Lower body half of a battery-powered bar that lengthens at both ends. Dry indoor use, 30 a year. Datum: bar centre, X along it, parting at z = 0, this half at −Z. Servo, cell and socket repeat, turned 180° about Z.

- Upper half: hexagon 160 long, 36 across flats, corners R2, flats facing ±Y.
- Servo on y = 7.5: eye at x = 72; housing 15 high, x = 30.5 to 67.5, out to y = 18 beyond x = 39.2; 12 square tube; 15 square end cap, x = −67.5 to −75.5. Pushes 116 N toward its eye.
- Eye bushing ends at z = −4.1; M2 screw into a 3 × 3 insert.
- Cell 56 × 11 × 6.5, head at x = 11, slipped in through the cover opening, tail over the housing.
- Socket 13 × 6 × 4.6 from x = 15, y = −9; only 4.8 wide beyond x = 21.5.
- 1 mm wire with 2.4 sleeve, crossing between the sockets.
- Cover 62 × 33, seat z = −9.7; centre insert mouth z = −12.5.

The half has to take servo thrust and still leave room for two cells. I print it in PLA on its parting face, so the layers run along the bar and the thrust faces stand upright.

Behind each housing a block 11 mm wide starts at x = 67.6, 0.1 mm clear. It meets about 3 mm of the housing's height: 116 / 33 = 3.5 MPa. The shell is 1.6 mm, so its inside is at y = 16.4 and the 18 mm housing needs a window. Cradles hold the end caps with 0.15 mm a side.

The bay's floor is only 1.3 mm thick, too thin for the sleeve, so a Z-shaped ridge carries the wire channel behind it. Each cell lies in a bed tilted 1.4°, and a ramp under the roof lifts its tail off the housing. The roof thins to 0.9 mm at the opening so the cell can slip under at a slant. Pockets stop the sockets when a plug is pushed or pulled.

The model, in build123d:

```python
"""Battery half."""

import math
from build123d import *

SEAT_PLAY = 0.15
SLIDE_PLAY = 0.2
FREE_PLAY = 0.3
LEAD_IN = 0.4
INSERT_D = 3.0
INSERT_HOLE_DEPTH = 4
EYE_WIDTH = 8
HOUSING_BACK = 4.5
HOUSING_STEP = 32.8
HOUSING_SIZE = 15
TUBE_SIZE = 12
SERVO_PLAY = 0.1
BODY_LENGTH, BODY_FLATS, BODY_CORNER_R = 160, 36, 2
WALL, END_WALL = 1.6, 2.4
ROD_OFFSET = 7.5
BODY_END = BODY_LENGTH / 2
ROOF_ANGLE = 30
ROOF_SLOPE, ROOF_COS = math.tan(math.radians(ROOF_ANGLE)), math.cos(math.radians(ROOF_ANGLE))
RIDGE = BODY_FLATS / 2 / ROOF_COS
EYE_X = 72
THRUST_GAP = 0.1  # less than the eye's play on its screw
THRUST_X = EYE_X - HOUSING_BACK + THRUST_GAP
CRADLE_LENGTH, CRADLE_CHEEK = BODY_END - THRUST_X, 2.2  # holds the whole end cap on three sides; the upper half closes the fourth
EYE_BOSS_LENGTH, EYE_BOSS_WIDTH = 2 * (EYE_X - THRUST_X), 11
FLOOR_LENGTH = 60
FLOOR_BACK, FLOOR_FACE = TUBE_SIZE / 2 + SLIDE_PLAY, HOUSING_SIZE / 2
LEDGE_Y = 14
CHANNEL_Y, CHANNEL_WIDTH, CHANNEL_CROSS_WIDTH, CHANNEL_DEPTH, CHANNEL_WALL = 14.3, 1.8, 3.2, 2.2, 1.2
CLIP_X, CLIP_LENGTH, CLIP_TIP = 36, 5, 8.8
CORNER_BLOCK = 3
BUSHING_LENGTH = EYE_WIDTH + SERVO_PLAY  # the screw clamps the bushing and leaves the eye free
EYE_SEAT = BUSHING_LENGTH - EYE_WIDTH / 2
COVER_LENGTH = 62
COVER_BOSS = 7
BATTERY_COVER_WIDTH, BATTERY_SEAT, BATTERY_BOSS_TOP = 33, 9.7, 12.5
BATTERY_HOLE_DEPTH = 3.5  # the series wire passes behind this insert
RIB = 1.4
CELL_LENGTH, CELL_WIDTH, CELL_HEIGHT, CELL_EDGE_R, CELL_END_R, CELL_X = 56, 11, 6.5, 2.5, 1, 11
CELL_END_PLAY = 2
CELL_RISE = 1.4  # degrees: its tail stands clear of the servo's motor
BED_HEIGHT, KERB_HEIGHT, REST_LENGTH, REST_RAMP = 1, 1.2, 4, 0.7
CELL_WAY_LENGTH, CELL_WAY_WIDTH, CELL_WAY_LIP, CELL_WAY_CHAMFER = 16, 15, 0.9, 1  # its way over the boss and under the roof
SOCKET_X = 15
SOCKET_Y = 9
SOCKET_LENGTH = 13
SOCKET_WIDTH = 6
POCKET_HEIGHT, MOUTH_STOP = 3.8, 0.9
PLUG_WIDTH = 4.8
PLUG_PITCH = 2.0
MINUS = -PLUG_PITCH / 2
WIRE_D, WIRE_BEND_R = 1.0, 3.6  # 26 AWG
ENDS = [Location(), Rot(0, 0, 180)]
FLIP = Rot(180, 0, 0)
ON_FLOOR = (Align.CENTER, Align.CENTER, Align.MIN)
UNDER = (Align.CENTER, Align.CENTER, Align.MAX)
SERVO = Pos(-EYE_X, -ROD_OFFSET, 0)
EYE_INSERTS = [end * SERVO * Pos(0, 0, -EYE_SEAT) for end in ENDS]
BATTERY_INSERT = FLIP * Pos(0, 0, BATTERY_BOSS_TOP)
BED = Pos(CELL_X, 0, -FLOOR_FACE) * Rot(0, CELL_RISE, 0)
CELL = BED * Pos(0, 0, -CELL_HEIGHT / 2)


def hexagon(inset=0.0):
    """The body's section, so far inside its skin."""
    with BuildSketch(mode=Mode.PRIVATE) as section:
        RegularPolygon(BODY_FLATS / 2 - inset, 6, major_radius=False, rotation=ROOF_ANGLE)
        if inset < BODY_CORNER_R:
            fillet(section.vertices(), BODY_CORNER_R - inset)
    return section.sketch


def prism(inset=0.0, length=BODY_LENGTH):
    return Solid.extrude(Plane.YZ.offset(-length / 2) * hexagon(inset).face(), (length, 0, 0))


def cover_room(width, seat, play=0.0):
    """The section above a cover's seat, so wide at the skin, its sides square to the roof."""
    with BuildSketch(mode=Mode.PRIVATE) as room:
        skin = RIDGE - width / 2 * ROOF_SLOPE
        low, high = (width / 2 + play + (z - skin) * ROOF_SLOPE for z in (seat, RIDGE))
        Polygon((-low, seat), (low, seat), (high, RIDGE), (-high, RIDGE), align=None)
    return room.sketch


def insert_hole(depth=INSERT_HOLE_DEPTH):
    """The hole for a heat-set insert, with a lead-in at its mouth on z = 0."""
    with BuildPart(mode=Mode.PRIVATE) as hole:
        Cylinder(INSERT_D / 2, depth, align=UNDER)
        Cone(INSERT_D / 2, INSERT_D / 2 + FREE_PLAY, FREE_PLAY, align=UNDER)
    return hole.part


def trough(cover_width, seat):
    """What both body halves share, lying above the parting plane: shell, servo seats and a bay for a cover."""
    with BuildPart(mode=Mode.PRIVATE) as half:
        add(prism())
        chamfer(half.edges().group_by(Axis.X)[0] + half.edges().group_by(Axis.X)[-1], SLIDE_PLAY)
        add(prism(WALL, BODY_LENGTH - 2 * END_WALL), mode=Mode.SUBTRACT)
        split(bisect_by=Plane.XY)
        with BuildPart():  # bay floor, cover ledges and the cradles of the servos' end caps
            with Locations((0, 0, FLOOR_BACK)):
                Box(FLOOR_LENGTH, BODY_FLATS, seat - FLOOR_BACK, align=ON_FLOOR)
            with Locations((0, 0, FLOOR_FACE)):
                Box(FLOOR_LENGTH, 2 * LEDGE_Y, RIDGE, align=ON_FLOOR, mode=Mode.SUBTRACT)
            with Locations(*ENDS), Locations((BODY_END - CRADLE_LENGTH / 2, -ROD_OFFSET, 0)):
                Box(CRADLE_LENGTH, HOUSING_SIZE + 2 * CRADLE_CHEEK, RIDGE, align=ON_FLOOR)
            add(prism(WALL / 2), mode=Mode.INTERSECT)
        extrude(Plane.YZ * cover_room(cover_width, seat, FREE_PLAY), COVER_LENGTH / 2 + FREE_PLAY, both=True, mode=Mode.SUBTRACT)
        with Locations(*ENDS):
            with Locations((BODY_END, -ROD_OFFSET, 0)):  # notch for one servo's end cap
                Box(2 * CRADLE_LENGTH, HOUSING_SIZE + 2 * SEAT_PLAY, HOUSING_SIZE + 2 * SEAT_PLAY, mode=Mode.SUBTRACT)
            with Locations((EYE_X - (HOUSING_BACK + HOUSING_STEP) / 2, BODY_FLATS / 2, 0)):  # window for the other's motor housing
                Box(HOUSING_STEP - HOUSING_BACK + 2 * SLIDE_PLAY, 4 * WALL, HOUSING_SIZE + 2 * SEAT_PLAY, mode=Mode.SUBTRACT)
        parting = half.edges().group_by(Axis.Z)[0]
        chamfer([e for e in parting.filter_by(Axis.Y) if abs(e.length - WALL) < 0.01]
                + [e for e in parting.filter_by(Axis.X) if abs(e.length - CRADLE_LENGTH) < 0.01], LEAD_IN)
    return half.part


def wire_channel(wall=0.0):
    """The Z-shaped way of the series wire, or with its wall the ridge that it raises in the bay."""
    with BuildSketch(mode=Mode.PRIVATE) as way:
        Rectangle(CHANNEL_CROSS_WIDTH + 2 * wall, 2 * CHANNEL_Y + CHANNEL_WIDTH + 2 * wall)
        with Locations(*ENDS), Locations((FLOOR_LENGTH / 4, -CHANNEL_Y)):
            Rectangle(FLOOR_LENGTH / 2, CHANNEL_WIDTH + 2 * wall)
        fillet(way.vertices().sort_by_distance((0, 0, 0))[:2], WIRE_BEND_R - WIRE_D - wall)
    return way.sketch


def thrust_block(face, width, length):
    """A block from a servo's eye up to the roof. The motor housing slides down its chamfer and bears on its inner face."""
    with BuildPart(mode=Mode.PRIVATE) as block:
        with Locations((THRUST_X, ROD_OFFSET, face)):
            Box(length, width, RIDGE, align=(Align.MIN, Align.CENTER, Align.MIN))
        chamfer(block.edges().group_by(Axis.Z)[0].sort_by(Axis.X)[0], LEAD_IN)
        add(prism(WALL / 2), mode=Mode.INTERSECT)
    return block.part


def cell_bed():
    """A cell's bed with a kerb at its head, and beside it the pocket that stops its socket at mouth, shoulder and back"""
    floor, start = Plane.XY.offset(-FLOOR_FACE), (Align.MIN, Align.CENTER)
    head, mouth = CELL_X - CELL_END_PLAY, SOCKET_X - SEAT_PLAY - MOUTH_STOP
    outer, inner = CHANNEL_WIDTH / 2 - CHANNEL_Y, SOCKET_WIDTH / 2 + SEAT_PLAY - SOCKET_Y
    with BuildPart(mode=Mode.PRIVATE) as bed:
        with BuildSketch(floor), Locations((head, outer)):
            Rectangle(FLOOR_LENGTH / 2 - head, CELL_WIDTH / 2 + RIB - outer, align=Align.MIN)
        extrude(amount=-BED_HEIGHT)
        with BuildSketch(floor):
            with Locations((mouth, outer)):
                Rectangle(FLOOR_LENGTH / 2 - mouth, inner - outer, align=Align.MIN)
            with Locations((SOCKET_X + SOCKET_LENGTH + SEAT_PLAY, -SOCKET_Y)):  # low toward the cell
                Rectangle(FLOOR_LENGTH, SOCKET_WIDTH, align=(Align.MAX, Align.MIN), mode=Mode.SUBTRACT)
        extrude(amount=-POCKET_HEIGHT)
        with BuildSketch(floor), Locations((SOCKET_X - SEAT_PLAY, -SOCKET_Y)):  # room for socket, leads and plug
            Rectangle(SOCKET_LENGTH / 2 + 2 * SEAT_PLAY, SOCKET_WIDTH + 2 * SEAT_PLAY, align=start)
            Rectangle(2 * (SOCKET_LENGTH + 2 * SEAT_PLAY), PLUG_WIDTH + 2 * SEAT_PLAY)
            Rectangle(FLOOR_LENGTH, PLUG_PITCH + WIRE_D + SLIDE_PLAY, align=start)
            with Locations((-MOUTH_STOP, 0)):
                Rectangle(SOCKET_X, 2 * (-SOCKET_Y - outer), align=(Align.MAX, Align.CENTER))
        extrude(amount=-POCKET_HEIGHT, mode=Mode.SUBTRACT)
        with BuildSketch(Plane(CELL * Plane.YZ.location)):  # trough for the cell
            RectangleRounded(CELL_WIDTH + 2 * SLIDE_PLAY, CELL_HEIGHT, CELL_EDGE_R)
        extrude(amount=CELL_LENGTH, both=True, mode=Mode.SUBTRACT)
        with Locations((head, 0, -FLOOR_FACE)):  # kerb
            Box(RIB, COVER_BOSS, KERB_HEIGHT, align=(Align.MAX, Align.CENTER, Align.MAX))
    return bed.part


def cell_rest():
    """A ramp under the roof that lifts the cell's tail off the servo's motor housing"""
    heel = CELL_LENGTH - CELL_END_R
    with BuildPart(mode=Mode.PRIVATE) as rest:
        with Locations((THRUST_X, -FREE_PLAY, -HOUSING_SIZE / 2 - SEAT_PLAY)):
            Box(THRUST_X - CELL_X - heel + REST_LENGTH, CELL_WAY_WIDTH / 2 + RIB, RIDGE, align=Align.MAX)
        with BuildSketch(Plane(BED * Pos(heel, 0, 0) * Plane.XZ.location)):
            Polygon((-2 * REST_LENGTH, 2 * REST_RAMP), (-2 * REST_LENGTH, -RIDGE), (REST_LENGTH, -RIDGE), (REST_LENGTH, 0), (0, 0), align=None)
        extrude(amount=CELL_WAY_WIDTH / 2, both=True, mode=Mode.SUBTRACT)
        add(prism(WALL / 2), mode=Mode.INTERSECT)
    return rest.part


with BuildPart() as half:
    add(trough(BATTERY_COVER_WIDTH, BATTERY_SEAT).mirror(Plane.XY))
    extrude(Plane.XY.offset(-BATTERY_SEAT) * wire_channel(CHANNEL_WALL), BATTERY_SEAT - FLOOR_FACE, dir=(0, 0, 1))
    with BuildPart(mode=Mode.PRIVATE) as funnel:  # the roof thins toward the bay, where a cell slips under it
        lip = Plane.YZ.offset(COVER_LENGTH / 2 + FREE_PLAY)
        loft([lip * hexagon(CELL_WAY_LIP).face(), lip.offset(CELL_WAY_LENGTH) * hexagon(WALL + SEAT_PLAY).face()])
        Box(BODY_LENGTH, CELL_WAY_WIDTH, RIDGE, align=UNDER, mode=Mode.INTERSECT)
    with BuildPart() as boss:  # for the cover's insert
        with Locations((0, 0, -FLOOR_FACE)):
            Box(COVER_BOSS, COVER_BOSS, BATTERY_BOSS_TOP - FLOOR_FACE, align=UNDER)
        chamfer(boss.edges().group_by(Axis.Z)[0].filter_by(Axis.Y), CELL_WAY_CHAMFER)
    with BuildPart():  # forks that guide the series wire
        with Locations(*ENDS), Locations((CLIP_X, MINUS - SOCKET_Y, -CLIP_TIP)), GridLocations(1, WIRE_D + FREE_PLAY + CHANNEL_WALL, 1, 2):
            Box(CLIP_LENGTH, CHANNEL_WALL, RIDGE, align=UNDER)
        add(prism(WALL / 2), mode=Mode.INTERSECT)
    extrude(Plane.XY.offset(-FLOOR_BACK) * wire_channel(), CHANNEL_DEPTH, dir=(0, 0, -1), mode=Mode.SUBTRACT)
    with Locations(*ENDS):
        add(funnel.part, mode=Mode.SUBTRACT)
        add(thrust_block(EYE_SEAT, EYE_BOSS_WIDTH, EYE_BOSS_LENGTH).mirror(Plane.XY))  # boss under the servo's eye
        add(cell_bed())
        add(cell_rest())
        with Locations((FLOOR_LENGTH / 2, LEDGE_Y, -FLOOR_FACE)):  # block in the bay's corner
            Box(CORNER_BLOCK, CORNER_BLOCK, BATTERY_SEAT - FLOOR_FACE, align=Align.MAX)
    with Locations(*EYE_INSERTS):
        add(insert_hole(), mode=Mode.SUBTRACT)
    with Locations(BATTERY_INSERT):
        add(insert_hole(BATTERY_HOLE_DEPTH), mode=Mode.SUBTRACT)

result = half.part
```
